- This rod pulls one pole's moving contact open. It stands upright on an insulating post; heights count from the post's top face.
- The post is cast epoxy, 34 in diameter. Live metal inside it ends 31 below the face, and 15 of resin must stay over that.
- A compression spring of 20.2 bore stands round the rod on the post.
- A self-locking M10 nut, 11.4 high, pulls the rod. It rests on a loose washer of 10.5 bore, whose top is 43 up.
- The nut sets the contact gap from above with a box spanner. Its torque must not reach the vacuum bottle under the post.
- Until the nut is on, air pressure holds the rod 8 lower, and the nut must still catch.
- Open, the rod carries 120 N from the spring and 135 N from the pole, through 200,000 operations.
- 1,200 a year.

The rod has to be held against turning at both ends: in the resin for good, and at the top while its nut is set.

I turn it from 16 mm hexagon bar in 11SMnPb30, which cuts and threads cleanly, and zinc-plate it. The bar's own hexagon stays as a head 7 thick, between 9 and 16 below the post's face. Resin over it takes the pull, and its corners stop it turning. The 15 mm to live metal remains.

The M10 thread ends 59 up. With the rod 8 low, 59 − 8 − 43 = 8 mm still stands over the washer, so the nut catches. The thread starts at 33, which leaves 10 below the nut for setting.

Above it an 8 mm tip, 7 long, passes through the nut. Two milled flats, 6 apart, let a tool hold the rod inside the box spanner.

The load is small: 255 N on a thread core of about 52 mm² is 5 MPa.

CAD program (CadQuery, mm):

```python
"""Drive rod. An M10 rod whose hexagon head is cast into the insulator below z = 0; it is held by the flats on its tip while a box spanner sets its nut."""

import math
import cadquery as cq

STUD_HEAD = (16, 16)
STUD_NECK = 9
DRIVE_ROD_L = 59
DRIVE_ROD_TIP = (6, 7)
SIDES = (-1, 1)


def turned(corners):
    """Revolves a sketch in radius, z about z."""
    return cq.Workplane("XZ").polyline(corners).close().revolve(360, (0, 0), (0, 1))


def hexagon_chamfer(flats, z, way):
    """Radius and z at both ends of the chamfer that takes the corners off a hexagon's face; the hexagon lies that way from it."""
    corner = flats / 2 / math.cos(math.radians(30))
    return [(flats / 2 - 0.1, z), (corner + 0.1, z + way * (corner - flats / 2) * 0.8)]


def hexagon(flats, z):
    """A hexagon about z with its corners chamfered at both ends."""
    corner = flats / 2 / math.cos(math.radians(30))
    head = cq.Workplane("XY", origin=(0, 0, z[0])).polygon(6, 2 * corner).extrude(z[1] - z[0])
    return head.intersect(
        turned([(0, z[0]), *hexagon_chamfer(flats, z[0], 1), *hexagon_chamfer(flats, z[1], -1)[::-1], (0, z[1])])
    )


flats, tip = DRIVE_ROD_TIP[0], DRIVE_ROD_L + DRIVE_ROD_TIP[1]
rod = turned([(0, -STUD_NECK), (5, -STUD_NECK), (5, DRIVE_ROD_L - 1), (4, DRIVE_ROD_L), (4, tip), (0, tip)])
rod = rod.union(hexagon(STUD_HEAD[0], (-STUD_HEAD[1], -STUD_NECK)))
tip_flats = (
    cq.Workplane("XY", origin=(0, 0, DRIVE_ROD_L))
    .pushPoints([(s * flats * 3 / 4, 0) for s in SIDES])
    .rect(flats / 2, 2 * flats)
    .extrude(DRIVE_ROD_TIP[1])
)

result = rod.cut(tip_flats)
```
